A small roller lifts the slack run of a brush robot's chain. It needs something to turn on, held off the end plate by one bolt.

Distances are from the plate's outer face, along the bolt.
- An M6 bolt comes through an upright slot in the plate, 6.5 × 15 mm, and clamps the stack. The setting must hold by friction.
- Roller: acetal, 18 mm outside, 10.2 mm bore, 14 mm wide, with its middle at 21 mm, in the chain's plane. It turns at about 600 rpm, without grease.
- An 18 mm washer and a lock nut close the outer end. The roller must stay free when the nut is tight.
- Slack chain only: allow 50 N.
- Spray and grit under a chain guard.
- 150 a year.

The bolt must be tight and the roller loose, so the clamping force has to bypass the roller. One stepped sleeve does that. Its journal is 15 mm long for a 14 mm roller, so the washer lands on steel and the roller keeps 0.5 mm on each side.

The journal is 10 mm in diameter, 0.2 mm under the roller's bore, and turned fine, because acetal runs on it dry. At 600 rpm the surfaces slide at only 0.3 m/s. Stainless 304 keeps that finish in spray, where plain steel would rust and grind the bore.

The foot is 16 mm in diameter and 13.5 mm long, which puts the roller's middle at 21 mm. It covers the 6.5 mm slot with almost 5 mm to spare on each side, so it grips the plate firmly. Its step also stops the roller from moving inwards.

The 6.6 mm hole clears the bolt. All of it is turned from bright bar.

CAD program (build123d, mm):

```python
"""Tensioner spacer. The roller turns on its journal."""

from build123d import *

CLEAR = {3: 3.4, 4: 4.5, 5: 5.5, 6: 6.6, 8: 9, 10: 10.5}
HOOD_Y = 582
END_T = 5
END_OUT = HOOD_Y + END_T
CHAIN_Y = 608
ROLLER_W = 14
ROLLER_BORE = 10.2
ROLLER_PLAY = 0.5
TENSIONER_FOOT = 16
ROLLER_Y = CHAIN_Y - ROLLER_W / 2


def turned(*corners):
    """Half section of a round piece through corners (diameter, z) or (diameter, z, chamfer)."""
    with BuildSketch() as half:
        Polygon(*[(c[0] / 2, c[1]) for c in corners], align=None)
        for d, z, size in (c for c in corners if len(c) > 2):
            chamfer(half.vertices().sort_by_distance((d / 2, z, 0))[0], size)
    return Plane.XZ * half.sketch


JOURNAL_FROM, JOURNAL_TO = ROLLER_Y - ROLLER_PLAY - END_OUT, ROLLER_Y + ROLLER_W + ROLLER_PLAY - END_OUT

journal = ROLLER_BORE - 0.2
with BuildPart() as spacer:
    revolve(turned((CLEAR[6], 0), (TENSIONER_FOOT, 0, 0.3), (TENSIONER_FOOT, JOURNAL_FROM, 0.3), (journal, JOURNAL_FROM), (journal, JOURNAL_TO, 0.3), (CLEAR[6], JOURNAL_TO)), Axis.Z)

result = spacer.part
```
